Over the flight electronics of a rental quadcopter goes a cover that also carries a round satellite receiver, 54 mm across, with a clear view of the sky. From the craft's centre, with x and y along the arms, it is held to the flat deck by M2.5 screws at (69, 9) and (69, 17), repeated with x and y swapped and all again after a half turn; it encloses boards 36 mm square and 30 mm high, square to the diagonals, and stays clear of 228.6 mm propellers centred 191.5 mm out on each arm. Staff must reach plugs on all four sides, the receiver's lead has an 8 mm plug and must run down to the boards, and a hand may lean on the top with 100 N, outdoors at up to 40 °C; the yearly need is 150.

At 150 a year a mould does not pay for a shell this size, so it is printed. The material is ASA, which softens only near 100 °C. In full sun at 40 °C air a grey shell can reach 60 to 70 °C; PLA softens at about 55 to 60 °C and would sag under the hand. ASA shrinks by about 0.5% as it cools. That is 0.7 mm over the 139 mm between opposite screws, and their holes give only 0.2 mm, so the print is scaled up to suit. A closed, warm printer keeps the soles from warping. The shell stands upright on the printer, and the supports mark the underside of the roof and the tops of the arches.

Four pillars carry the hand load to the deck near the screws. Each ends in a flat sole 1.5 mm thick. The screws stand outside the pillar, which leans inward, so a driver reaches them from straight above.

Between the pillars, four arches 27 mm high open the sides to the plugs. The roof is 48 mm up, with a recess 55 mm across and 8 mm deep for the receiver. Its floor is 2.4 mm thick and leaves 37.6 mm of height above the deck.

A notch 9.5 mm wide lets the receiver's plug out. It slopes down the side at 33°, and the shell is thickened beneath it to keep a floor under the lead.

The model, in build123d:

```python
"""Canopy, printed in ASA; drawn at its size after shrinking. Stands on z = 0."""

import math
from build123d import *

ARMS = {"right": (0, 1), "far": (90, -1), "left": (180, 1), "near": (270, -1)}  # heading, and the hand of t; on each arm r runs outward from the centre, and t sideways
M25_CLEAR = 2.7
PLATE_OUTLINE = [(45.5, -8, 15), (75, -8, 3), (75, 21, 3), (42, 21, 15)]  # one lobe: r, t, corner radius
LEAD_IN = 0.4
CLIP_R = 69
CLIP_SCREWS_T = (9, 17)
CANOPY_H, CANOPY_BEVEL_W, CANOPY_BEVEL_H = 48, 3, 2
CANOPY_FOOT = [(45, -7.8, 14), (64, -7.5, 5.5), (64, 19.5, 5.5), (41, 20.5, 14)]
CANOPY_ROOF = [(41.5, -8, 10), (49.5, -6.5, 5), (49.5, 17.5, 5), (36, 21.5, 14)]
ROOM_FOOT = [(43, -4.5, 12), (59, -3.5, 4), (59, 15.5, 4), (39.5, 17, 12)]
ROOM_ROOF = [(40.5, -4.5, 12), (49, -3, 4), (49, 14, 4), (35, 18, 12)]
RECESS_D, RECESS_DEPTH, RECESS_FLOOR = 55, 8, 2.4  # seat for a round satellite receiver
NOTCH_W, NOTCH_FLAT_TO, NOTCH_SLOPE = 9.5, 31, 33
ARCH_H, ARCH_CORNER, ARCH_EDGE, SIDE_ARCH_W, END_ARCH_W = 27, 14, 1.2, 51, 64
SOLE_OUTLINE, SOLE_T = [(52, -8, 7), *PLATE_OUTLINE[1:3], (54, 21, 3)], 1.5  # the flat foot of each pillar, under the heads of its two screws


def spot(arm, r, t):
    """x and y of a place on one arm."""
    heading, hand = ARMS[arm]
    place = Vector(r, hand * t).rotate(Axis.Z, heading)
    return round(place.X, 6), round(place.Y, 6)


def spots(r, *ts):
    return [spot(arm, r, t) for arm in ARMS for t in ts]


CLIP_SCREWS = spots(CLIP_R, *CLIP_SCREWS_T)


def rounded_polygon(corners):
    """A sketch through corners (x, y, radius), given anticlockwise."""
    with BuildSketch(mode=Mode.PRIVATE) as shape:
        Polygon(*[corner[:2] for corner in corners], align=None)
        for x, y, radius in corners:
            if radius:
                fillet(shape.vertices().sort_by_distance((x, y, 0))[0], radius)
    return shape.sketch


def on_arm(arm, lobe):
    """The corners of an outline in r and t, laid on one arm."""
    return [(*spot(arm, r, t), radius) for r, t, radius in lobe[::ARMS[arm][1]]]


def four_lobes(lobe):
    """The outline of one lobe, repeated on every arm."""
    return rounded_polygon([corner for arm in ARMS for corner in on_arm(arm, lobe)])


floor = CANOPY_H - RECESS_DEPTH
side = Plane((0, 0, 0), x_dir=(-1, -1, 0), z_dir=(-1, 1, 0))  # upright, with x toward the cable notch
end = side.rotated((0, 0, 90))
run = RECESS_D / 2
drop = run * math.tan(math.radians(NOTCH_SLOPE))
with BuildPart() as canopy:
    for z, lobe, inset in ((0, CANOPY_FOOT, 0), (CANOPY_H - CANOPY_BEVEL_H, CANOPY_ROOF, 0), (CANOPY_H, CANOPY_ROOF, CANOPY_BEVEL_W)):
        with BuildSketch(Plane.XY.offset(z)):
            add(four_lobes(lobe))
            if inset:
                offset(amount=-inset)
    loft(ruled=True)
    # the room for the flight controller
    with BuildPart(mode=Mode.SUBTRACT):
        for z, lobe in ((0, ROOM_FOOT), (floor - RECESS_FLOOR, ROOM_ROOF)):
            with BuildSketch(Plane.XY.offset(z)):
                add(four_lobes(lobe))
        loft(ruled=True)
        # keeps a floor under the cable notch
        with BuildSketch(side):
            with Locations((NOTCH_FLAT_TO - 2 * RECESS_FLOOR, floor)):
                Polygon((0, 0), (run, -drop), (run, 0), align=None)
        extrude(amount=NOTCH_W / 2 + RECESS_FLOOR, both=True, mode=Mode.SUBTRACT)
    # four arches
    for plane, width in ((side, END_ARCH_W), (end, SIDE_ARCH_W)):
        with BuildSketch(plane):
            RectangleRounded(width, 2 * ARCH_H, ARCH_CORNER)
        extrude(amount=CLIP_R, both=True, mode=Mode.SUBTRACT)
        fillet([edge for edge in canopy.edges(Select.NEW) if edge.center().Z > 0], ARCH_EDGE)
    # a flat foot under each pillar
    with BuildSketch():
        for arm in ARMS:
            add(rounded_polygon(on_arm(arm, SOLE_OUTLINE)))
        with Locations(*CLIP_SCREWS):
            Circle(M25_CLEAR / 2, mode=Mode.SUBTRACT)
    extrude(amount=SOLE_T)
    # the receiver's recess and its cable notch
    with Locations((0, 0, CANOPY_H)):
        Hole(RECESS_D / 2, RECESS_DEPTH)
    chamfer(canopy.faces().sort_by(Axis.Z)[-1].inner_wires()[0].edges(), LEAD_IN)
    with BuildSketch(side):
        Polygon((0, floor), (NOTCH_FLAT_TO, floor), (NOTCH_FLAT_TO + run, floor - drop), (NOTCH_FLAT_TO + run, CANOPY_H), (0, CANOPY_H), align=None)
    extrude(amount=NOTCH_W / 2, both=True, mode=Mode.SUBTRACT)

result = canopy.part
```
